A sextant's telescope sits in a collar whose flat stem slides up and down on this piece. Heights are from the frame's face, distances from the sliding plane. A lug 4 mm thick starts 6.5 mm behind the plane and has two M3 tapped holes 11 mm behind, 4 mm either side of centre. The stem is 16.5 mm wide. Its 8 x 8 mm key, with corners rounded to 2.1 mm, stands 1.5 mm out, and the key's centre must travel from 27 to 19 mm below the face and stop at both ends. An M4 lock screw enters 5.5 mm below. A 4 mm feed rod, 3.3 mm in front, needs a bearing whose top is 40 mm below. The index arm, 1.2 to 3.7 mm above the face, ends its swing here, its edge slanting from 16 mm behind on one side to 27 mm on the other. The telescope may be knocked with 30 N, 28.5 mm above the face. Salt air; 200 a year.

The piece has to hang below the frame, guide the stem and stop the arm, and one Z-shaped milling from C360 brass bar does all three. The upright is 16.5 mm wide, like the stem, and 5 mm thick, which gives the M4 lock screw seven turns.

A pocket 8.05 mm wide and 16 mm high takes the key. It keeps the stem from twisting, and its ends stop the 8 mm of travel. At the bottom a 3.5 mm shelf reaches 8.5 mm forward, with a 4.05 mm hole for the feed rod.

The foot on the lug is also 3.5 mm thick, so it stands in the arm's plane. Its end is cut at 32°, nearly along the arm's edge, and the arm stops on the corner.

The knock gives 30 x 28.5 = 855 N·mm. The foot is weakest across its two countersunk holes, where about 13 mm³ of section modulus remains: 66 MPa, which the bar carries.

The model, in CadQuery:

```python
"""Rising bracket. The origin lies in the sliding plane, on the floor under the sextant, 65 mm below the frame's face; +y is behind the plane."""

from math import radians, tan
import cadquery as cq

SINK = 2.2
FACE = 65  # height of the frame's face over the floor
BAR_ANGLE = 32
SLIDE_PLAY = 0.05
RISER_W = 16.5
RISER_T = 5
RISER_FOOT_T = 3.5
RISER_LOW = 21.5
RISER_SCREWS = [(-4, 11), (4, 11)]
STEM_LOW = 35
FEED_Y = -3.3
FEED_NUT_L = 10
LOCK_Z = 59.5
RISE = (-2, 6)
KEY_W, KEY_L, KEY_H = 8, 8, 1.5


KEY_Z = STEM_LOW + FEED_NUT_L / 2

top = FACE + RISER_FOOT_T
riser = (
    cq.Workplane("YZ")
    .polyline([(-8.5, RISER_LOW), (RISER_T, RISER_LOW), (RISER_T, FACE), (26, FACE), (26, top), (0, top), (0, RISER_LOW + RISER_FOOT_T),
               (-8.5, RISER_LOW + RISER_FOOT_T)])
    .close()
    .extrude(RISER_W / 2, both=True)
)

corner = (
    cq.Workplane("XY", origin=(0, 0, FACE))
    .polyline([(RISER_W / 2, 26), (-RISER_W / 2, 26), (-RISER_W / 2, 26 - RISER_W * tan(radians(BAR_ANGLE)))])
    .close()
    .extrude(RISER_FOOT_T)
)
keyway = (
    cq.Workplane("XZ", origin=(0, 0, KEY_Z + sum(RISE) / 2))
    .rect(KEY_W + SLIDE_PLAY, KEY_L + RISE[1] - RISE[0])
    .extrude(-KEY_H - 0.2)
    .edges("|Y")
    .fillet(2.1)
)
riser = riser.cut(corner).cut(keyway)

riser = (
    riser.copyWorkplane(cq.Workplane("XZ"))
    .pushPoints([(0, LOCK_Z)])
    .hole(4, RISER_T)
    .copyWorkplane(cq.Workplane("XY", origin=(0, 0, RISER_LOW + RISER_FOOT_T)))
    .pushPoints([(0, FEED_Y)])
    .hole(4.05, RISER_FOOT_T)
    # clearance holes, countersunk for ISO 2009 heads
    .copyWorkplane(cq.Workplane("XY", origin=(0, 0, top)))
    .pushPoints(RISER_SCREWS)
    .cskHole(3 + 0.2, SINK * 3, 90, RISER_FOOT_T)
)

result = riser
```
